Please design the piece that carries the robot's column and leaves room for the battery. Datum: middle of the base at ground; x left, y back, z up, in mm.

It stands on the steel floor plate, z 38, between y -205 and 345. On top, at z 205, the column's steel pad is welded on, 176 x 160 about (0, -90), bringing 840 N m fore and aft and 800 N down. Six M10 bolts come from below at x 0, ±36 and y -132, -48. A battery 180 wide and 148 high slides in from the rear. Wheel motors of 70 diameter enter both sides at y -50 ±4, z 100 ±14.

Holes: 18 left at y 36, z 135; on top 21 at (-63, -90), 20 at (-60, 30).

M4 pairs for boxes outside: both sides y 70±63, z 91. At z 159, left y 42±36, 120±28, 190±28, 266±33; right 80±73, 226±53. At y -144, z 118±58 left, ±41 right.

50 a year.

The piece must bridge a battery and pass a fore-and-aft moment into the floor plate. An upturned U does both: its two walls stand in the plane of that moment. I cut it from 6 mm S235, which welds to the steel floor, and bend it twice; at 50 a year that needs no tooling.

Outside it is 202 mm wide, so 190 remains inside and the battery has 5 mm on each side and 13 above. The bends have an inside radius of 6 and leave 178 mm of flat on top. The 176 mm pad just fits there, so its edges load the plate close to the walls.

Each wheel motor gets an 84 mm slot, open at the bottom and round at the top. At full rise the motor still clears it by 2 mm, and 52 mm of wall remains above. The box screws go into M4 threads in the 6 mm walls, so no nuts are needed behind the battery. The length, y -190 to 322, takes in every box.

The part in FreeCAD (millimetres):

```python
"""Tunnel."""

import FreeCAD as App
import Part
from FreeCAD import Vector
import math

CLEAR = {2.5: 2.9, 3: 3.4, 4: 4.5, 5: 5.5, 6: 6.6, 8: 9, 10: 11}  # clearance holes
COLUMN_Y = -90  # the column stands this far ahead of the base's middle
PEDESTAL_BOLTS = [(x, y) for x in (-36, 0, 36) for y in (-42, 42)]

DRAIN_AT = (-60, 30)
DRAIN_HOLE = 20
FLOOR, PLATE = (30, 38), 6
TUNNEL_HALF, TUNNEL_TOP, TUNNEL_Y = 101, 205, (-190, 322)
LEG_CABLE = (-63, COLUMN_Y)
BUSH = (14, 18, 21)  # for cables: bore, outside, length
GROMMET = (20, 31)
AXLE_Y = -50
GEAR_D = 76
BATTERY_LEAD, MOTOR_SLOT = (36, 135), (230, GEAR_D + 8)
UNITS = {"Wheel driver": (110, 66, 32), "Main fuse": (56, 26, 28), "Contactor": (40, 44, 56), "Converter": (100, 66, 40), "Base computer": (130, 66, 50), "Safety controller": (90, 66, 45),
         "Brake resistor": (66, 47, 26), "Precharge resistor": (50, 36, 28), "Chest computer": (112, 44, 26)}
UPPER_ROW, LOWER_ROW, UPRIGHT_Y = 159, 91, -144
ON_TUNNEL = {"left wheel": ("Wheel driver", 1, 70, LOWER_ROW), "fuse": ("Main fuse", 1, 42, UPPER_ROW), "first contactor": ("Contactor", 1, 120, UPPER_ROW), "second contactor": ("Contactor", 1, 190, UPPER_ROW),
             "precharge": ("Precharge resistor", 1, 266, UPPER_ROW), "converter": ("Converter", 1, UPRIGHT_Y, 118), "right wheel": ("Wheel driver", -1, 70, LOWER_ROW),
             "computer": ("Base computer", -1, 80, UPPER_ROW), "safety": ("Safety controller", -1, 226, UPPER_ROW), "resistor": ("Brake resistor", -1, UPRIGHT_Y, 118)}  # piece, side, y and z


def unit_ears(name, y, z):
    """Those ahead of the wheel motors stand upright."""
    reach = UNITS[name][0] / 2 + 8
    if y == UPRIGHT_Y:
        return [(y, z - reach), (y, z + reach)]
    return [(y - reach, z), (y + reach, z)]


def wall_hole(d, side, y, z):
    return Part.makeCylinder(d / 2, PLATE, Vector(side * TUNNEL_HALF, y, z), Vector(-side, 0, 0))


def top_hole(d, x, y):
    return Part.makeCylinder(d / 2, PLATE, Vector(x, y, TUNNEL_TOP), Vector(0, 0, -1))


def pedestal_spots(holes):
    return [(x, COLUMN_Y - y) for x, y in holes]


def channel(half, low, top, length, t, radius):
    """Plate bent to an upturned U, along y."""
    def point(x, z):
        return Vector(x, -length / 2, z)

    def bend(side, r, start, end):
        middle = point(side * (cx + r * math.sqrt(0.5)), cz + r * math.sqrt(0.5))
        return Part.Arc(start, middle, end).toShape()

    outer = radius + t
    cx, cz = half - outer, top - outer  # centre of the bends
    a = [point(-half, low), point(-half, cz), point(-cx, top), point(cx, top), point(half, cz), point(half, low)]
    b = [point(half - t, low), point(half - t, cz), point(cx, top - t), point(-cx, top - t), point(t - half, cz), point(t - half, low)]
    profile = Part.Wire([
        Part.makeLine(a[0], a[1]),
        bend(-1, outer, a[1], a[2]),
        Part.makeLine(a[2], a[3]),
        bend(1, outer, a[3], a[4]),
        Part.makeLine(a[4], a[5]),
        Part.makeLine(a[5], b[0]),
        Part.makeLine(b[0], b[1]),
        bend(1, radius, b[1], b[2]),
        Part.makeLine(b[2], b[3]),
        bend(-1, radius, b[3], b[4]),
        Part.makeLine(b[4], b[5]),
        Part.makeLine(b[5], a[0]),
    ])
    return Part.Face(profile).extrude(Vector(0, length, 0))


def motor_slot():
    """Upright slot through both walls."""
    r = MOTOR_SLOT[1] / 2
    rise = MOTOR_SLOT[0] / 2 - r
    low, high = FLOOR[1] - rise, FLOOR[1] + rise
    a, b, c, d = [Vector(-TUNNEL_HALF, AXLE_Y + y, z) for y, z in ((-r, low), (-r, high), (r, high), (r, low))]
    crown = Vector(-TUNNEL_HALF, AXLE_Y, high + r)
    profile = Part.Wire([Part.makeLine(a, b), Part.Arc(b, crown, c).toShape(), Part.makeLine(c, d), Part.makeLine(d, a)])
    return Part.Face(profile).extrude(Vector(2 * TUNNEL_HALF, 0, 0))


tunnel = channel(TUNNEL_HALF, FLOOR[1], TUNNEL_TOP, TUNNEL_Y[1] - TUNNEL_Y[0], PLATE, PLATE)
tunnel.translate(Vector(0, sum(TUNNEL_Y) / 2, 0))
tunnel = tunnel.cut(motor_slot())  # round the wheel motors

holes = [top_hole(CLEAR[10], *p) for p in pedestal_spots(PEDESTAL_BOLTS)]
holes += [wall_hole(BUSH[1], 1, *BATTERY_LEAD), top_hole(GROMMET[0] + 1, *LEG_CABLE), top_hole(DRAIN_HOLE, *DRAIN_AT)]
holes += [wall_hole(4, side, *p) for name, side, y, z in ON_TUNNEL.values() for p in unit_ears(name, y, z)]
tunnel = tunnel.cut(holes)

result = tunnel
Part.show(result)
```
